Rain jets must not get past the front glass of a floodlight, and this part seals it. Measured forward from the glass's straight rear edge and out from its centre line, the pane is 216 mm long and about 240 mm wide, with 10.2 mm clamp stems through it at 24 mm (103 mm out) and 190 mm (101 mm out); the casting offers a ledge from 0 to 3.5 mm (2.3 mm wide under the rest of the pane's edge), a cross rib from 18 to 21 mm, and a 3 mm wall whose inner edge runs 92 mm out and across the front at 191 mm. Steel stops hold the glass 2.1 mm from these seats, light needs a clear field of 150 × 170 mm centred at 107.5 mm, and 20,000 are used a year.

The seal must close a fixed 2.1 mm gap without bending the glass, so it has to be soft. I use closed-cell silicone sponge 3 mm thick, which the stops squeeze by 30 %. It is cut flat on a steel-rule die and has an adhesive face, so it goes in with the glass as one piece.

Its outline follows the pane. The window is 159 × 177 mm, which clears the light and leaves the sponge 3.5 to 4 mm inside the sealing wall's inner edge. Small errors in placing it therefore do not uncover the wall.

At the rear the band is 28 mm wide and covers both the ledge and the cross rib. The stems pass through 11 mm holes outside the sealing wall, so water that follows a stem does not reach the light chamber. At least 7 mm of sponge remains between each hole and the window.

CAD program (FreeCAD, mm):

```python
"""Glass gasket. Stuck to the glass. Its outer edge lies on the rim's ledge, its inner edge seals the LED chamber.

x runs backward from the floodlight's nose; the glass's rear edge, from which the brief measures forward, lies at x = 220.
"""

import FreeCAD as App
import Part
from FreeCAD import Vector

LENGTH, HALF = 337, 123.5
PLAN = [(0, 0), (0, 25), (0, 62), (3, 92), (8, 110), (26, 120), (60, 121.5), (150, HALF), (255, HALF), (297, HALF), (323, 116), (335, 97), (LENGTH, 55), (LENGTH, 0)]
GLASS_END = 220
GLASS_PLAY = 0.7
RIM = 2.2
GASKET_T = 3
WINDOW = (33, 192, 88.5)  # from x, to x, half width
BUTTONS = [(x, s * y) for x, y in ((30, 101), (196, 103)) for s in (-1, 1)]
STEM_D = 10


def outline(nose_x, tail_x, half):
    """The head's outline, a cubic B-spline with PLAN as its control points on each side."""
    poles = [Vector(nose_x + (tail_x - nose_x) * x / LENGTH, half * y / HALF, 0) for x, y in PLAN]

    # the nose lies midway between its neighbours, so a double knot there replaces its pole
    side = poles[1:]
    spans = len(poles) - 3
    mults = [4] + [1] * (spans - 1) + [2] + [1] * (spans - 1) + [4]
    knots = [float(i) for i in range(len(mults))]

    curve = Part.BSplineCurve()
    curve.buildFromPolesMultsKnots(
        [Vector(p.x, -p.y, 0) for p in reversed(side)] + side, mults, knots, False, 3
    )
    return Part.Wire([curve.toShape()])


def glass_outline(inset):
    return outline(RIM + 1 + inset, LENGTH, HALF - RIM - 0.4 - inset)


behind_glass = Part.makeBox(
    LENGTH, 4 * HALF, 3 * GASKET_T, Vector(GLASS_END, -2 * HALF, -1.5 * GASKET_T)
)

window = Part.makeBox(
    WINDOW[1] - WINDOW[0], 2 * WINDOW[2], GASKET_T, Vector(WINDOW[0], -WINDOW[2], 0)
)
upright = [e for e in window.Edges if abs(e.Vertexes[0].Z - e.Vertexes[1].Z) > 0.1]
window = window.makeFillet(1.5, upright)

stems = [Part.makeCylinder(STEM_D / 2 + 0.5, GASKET_T, Vector(x, y, 0)) for x, y in BUTTONS]

gasket = Part.Face(glass_outline(GLASS_PLAY)).extrude(Vector(0, 0, GASKET_T))
result = gasket.cut(behind_glass).cut([window] + stems)
Part.show(result)
```
